Design the upright that joins a rover's steering crank to its wheel drive. Eight are needed each year.

Datum: wheel axle and the face toward the wheel, which lies 62 mm from the tyre's middle. The crank's underside is 178 mm above the axle. Its four M6 screws come down at 7 mm inward from the face, ±29 mm across, and 18 mm inward, ±11 mm; two 6 mm dowels sit 18 mm inward, ±30 mm. The crank is 80 mm wide there and ends 25 mm inward.

On the axle, the reducer's 84 mm flange seats on the wheel side and its 64 mm body passes through. Twelve M3 screws on a 74 mm circle clamp a motor housing, 82 mm in diameter, whose end must lie 12 mm behind the face. A cover takes M4 screws from both sides, 35 and 95 mm above the axle and 12.5 mm inward from the face; its pads stand 100 mm apart.

Worst load at the tyre: 638 N upward with 383 N sideways. Stones will hit it.

The side force governs. At the top joint it gives 383 × 0.343 = 131 N m, and the offset wheel load adds roughly another 45. Tipping over the edge of a 25 mm face, this pulls about 4 kN on each of two M6 screws. I choose 7075-T6 for those threads and make them 15 mm deep.

The leg is milled from 25 mm plate, the full depth under the crank. It is 100 mm wide round the drive and tapers to 80 mm at the top.

Bending leaves material to spare, so a pocket of 100 × 66 mm is cut from the inner side down to a 5 mm floor. At its upper end the remaining U section has a modulus of about 3,400 mm³ and sees some 163 N m: 48 MPa. Above it stays 26 mm of solid metal for screws and dowels.

An 86 mm recess takes the motor housing with 2 mm all round and leaves the 12 mm web. Both faces and the top call for three set-ups; the side threads are tapped in a jig.

CAD program (CadQuery, mm):

```python
"""Leg. x points up from the axle; z = 0 is the inner face, and the reducer seats on the face toward the wheel, z = 25."""

import cadquery as cq

PITCH = {3: 0.5, 4: 0.7, 5: 0.8, 6: 1, 8: 1.25, 10: 1.5, 16: 2}  # ISO metric coarse
CLEAR = {3: 3.4, 4: 4.5, 5: 5.5, 6: 6.6, 8: 9, 10: 11}  # ISO 273 medium
PLATE = 12
LEAD_IN = 0.5
TYRE_R = 165
PIVOT_Z = 445
GEAR_PCD = 74
GEAR_SCREWS = 12
GEAR_BODY = 64
HOUSING_D = 82
FLANGE_FACE = 58
ARM = 40
STEER_Z = PIVOT_Z - ARM / 2 - PLATE
CRANK_Z = STEER_Z - FLANGE_FACE - PLATE
LEG_T = 25
LEG_R = 50
LEG_TOP_W = 80
LEG_STRAIGHT = 110
LEG_H = CRANK_Z - TYRE_R
LEG_SCREWS, LEG_THREAD = [(7, -29), (7, 29), (18, -11), (18, 11)], 15  # from the leg's outer face, across
LEG_DOWELS, LEG_DOWEL, LEG_DOWEL_L = [(18, -30), (18, 30)], 6, 16
LEG_POCKET, LEG_POCKET_AT, LEG_POCKET_R, LEG_FLOOR = (100, 66), 102, 10, 5
LEG_RECESS_D = HOUSING_D + 4
LEG_WRAP_SCREWS = (35, 95)
LEG_SIDE_THREAD = 7
PIN_FIT = 0.03


def holes(body, face, points, diameter, depth):
    return body.copyWorkplane(face).pushPoints(points).circle(diameter / 2).cutBlind(-depth)


def tapped(body, face, points, size, depth):
    """Blind threads, with the core hole three pitches deeper."""
    body = holes(body, face, points, size, depth)
    return holes(body, face, points, size - PITCH[size], depth + 3 * PITCH[size])


def reamed(body, face, points, diameter, depth):
    """Blind holes for what goes in to depth, with the drilled hole a little deeper."""
    body = holes(body, face, points, diameter, depth + 1.5)
    return holes(body, face, points, round(diameter) - 0.25, depth + 2.5 + 0.3 * diameter)


LEG_TOP_HOLES, LEG_DOWEL_HOLES = [[(across, -inward) for inward, across in spots] for spots in (LEG_SCREWS, LEG_DOWELS)]
LEG_SIDE_HOLES = [(up, 0) for up in LEG_WRAP_SCREWS]

outer = cq.Workplane("XY", origin=(0, 0, LEG_T))
top = cq.Workplane("YZ", origin=(LEG_H, 0, LEG_T))
sides = [cq.Workplane(cq.Plane((0, side * LEG_R, LEG_T / 2), (1, 0, 0), (0, side, 0))) for side in (-1, 1)]

pocket = (
    cq.Workplane("XY")
    .center(LEG_POCKET_AT, 0)
    .rect(*LEG_POCKET)
    .extrude(LEG_T - LEG_FLOOR)
    .edges("|Z")
    .fillet(LEG_POCKET_R)
)
recess = cq.Workplane("XY").circle(LEG_RECESS_D / 2).extrude(LEG_T - PLATE)

leg = (
    cq.Workplane("XY")
    .moveTo(0, -LEG_R)
    .lineTo(LEG_STRAIGHT, -LEG_R)
    .lineTo(LEG_H, -LEG_TOP_W / 2)
    .lineTo(LEG_H, LEG_TOP_W / 2)
    .lineTo(LEG_STRAIGHT, LEG_R)
    .lineTo(0, LEG_R)
    .threePointArc((-LEG_R, 0), (0, -LEG_R))
    .close()
    .extrude(LEG_T)
    .cut(pocket)
    .cut(recess)
    .copyWorkplane(outer)
    .pushPoints([(0, 0)])
    .cskHole(GEAR_BODY, GEAR_BODY + 2 * LEAD_IN, 90, depth=LEG_T + 1)
    .copyWorkplane(outer)
    .polarArray(GEAR_PCD / 2, 0, 360, GEAR_SCREWS)
    .circle(CLEAR[3] / 2)
    .cutBlind(-PLATE)
)
leg = tapped(leg, top, LEG_TOP_HOLES, 6, LEG_THREAD)
leg = reamed(leg, top, LEG_DOWEL_HOLES, LEG_DOWEL - PIN_FIT, LEG_DOWEL_L / 2)
for side in sides:
    leg = tapped(leg, side, LEG_SIDE_HOLES, 4, LEG_SIDE_THREAD)

result = leg
```
